- One a year, for an indoor rover whose camera turret rocks sideways on a fore-and-aft pin. This part holds the front bearing.
- It stands on a 6 mm deck strip. Datum: the deck's top and rear edge, on the hull's centreline.
- Pin axis: 8 mm above the deck, running fore and aft. The 5 mm pin passes right through and sticks out in front.
- Bearing: a brass bush with a shank 7 mm in diameter and 6 mm long, entering from the rear. Its 10 mm flange must seat 5 mm ahead of the deck's rear edge.
- The deck's top is 15.6 mm deep, and the nose panel's flush top edge adds 6.5 mm in front.
- The turret's cradle begins 3 mm ahead of the deck's rear edge and rocks ±20°; stay in front of it.
- Load: 36 N down and 15 N sideways from the turret and a hand on it. The roll servo's pushrod acts on the cradle just behind this bearing and at stall adds about 100 N, up or down. Players' hands reach this area.

The pin runs 8 mm above the deck, so the bearing needs a block of its own. Beech holds a glued bush and wood screws well, and one outline on the router makes it.

It is 12 mm thick, which keeps it 2 mm clear of the cradle. The base is 52 mm wide against the sideways load, and the sides slope in to a top 16 mm up, with shoulders rounded to 8 mm where hands pass. About 4.4 mm of wood remains above the bush.

The bore is stepped. A 7.1 mm seat, 6.5 mm deep, takes the 6 mm shank with room for glue at its end; from there a 5.5 mm hole lets the pin through without touching. Two 1.8 mm pilots, 28 mm apart and 11 mm deep, take screws from under the deck. They stay about 9.5 mm from the seat and don't break through the sloping sides. The pushrod's 100 N lift, taken at the end of the bush's flange 7 mm behind the block, tips the block about its front edge and pulls each screw with 100 × 19 / 6 / 2, about 160 N. A 2.5 mm screw with 10 mm of thread in beech holds several times that.

The model, in CadQuery:

```python
"""Pivot block. z = 0 is the deck's top and +y points to the rear; y = 0 is the middle of the block's thickness, 11 mm ahead of the deck's rear edge."""

import math
import cadquery as cq

WOOD_PILOT = 1.8
WOOD_PILOT_DEPTH = 11
DRILL_POINT = 118
RIM_Z = 133
ROLL_Z = 141
BLOCK_T, BLOCK_L, BLOCK_H, BLOCK_SLOPE, BLOCK_SHOULDER = 12, 52, 16, 40, 8
ROLL_SCREW_PITCH = 28  # between the two pilots
BUSH_SEAT = 7.1
BLOCK_HOLE = 5.5
BUSH_SEAT_DEPTH = 6.5
SIDES = (1, -1)


def drilled(at, along, d, depth):
    """A blind hole that ends in the drill's point, as a solid to cut away."""
    at, along = cq.Vector(*at), cq.Vector(*along)
    tip = d / 2 / math.tan(math.radians(DRILL_POINT / 2))
    bore = cq.Solid.makeCylinder(d / 2, depth, at, along)
    point = cq.Solid.makeCone(d / 2, 0, tip, at + along * depth, along)
    return cq.Workplane(obj=bore).union(cq.Workplane(obj=point))


BLOCK_SCREWS = [s * ROLL_SCREW_PITCH / 2 for s in SIDES]

top = BLOCK_L / 2 - BLOCK_H * math.tan(math.radians(BLOCK_SLOPE))
block = (
    cq.Workplane("XZ")
    .polyline([(-BLOCK_L / 2, 0), (BLOCK_L / 2, 0), (top, BLOCK_H), (-top, BLOCK_H)])
    .close()
    .moveTo(0, ROLL_Z - RIM_Z)
    .circle(BLOCK_HOLE / 2)
    .extrude(BLOCK_T / 2, both=True)
    .edges("|Y and >Z")
    .fillet(BLOCK_SHOULDER)
)
block = block.cut(drilled((0, BLOCK_T / 2, ROLL_Z - RIM_Z), (0, -1, 0), BUSH_SEAT, BUSH_SEAT_DEPTH))
for x in BLOCK_SCREWS:
    block = block.cut(drilled((x, 0, 0), (0, 0, 1), WOOD_PILOT, WOOD_PILOT_DEPTH))

result = block
```
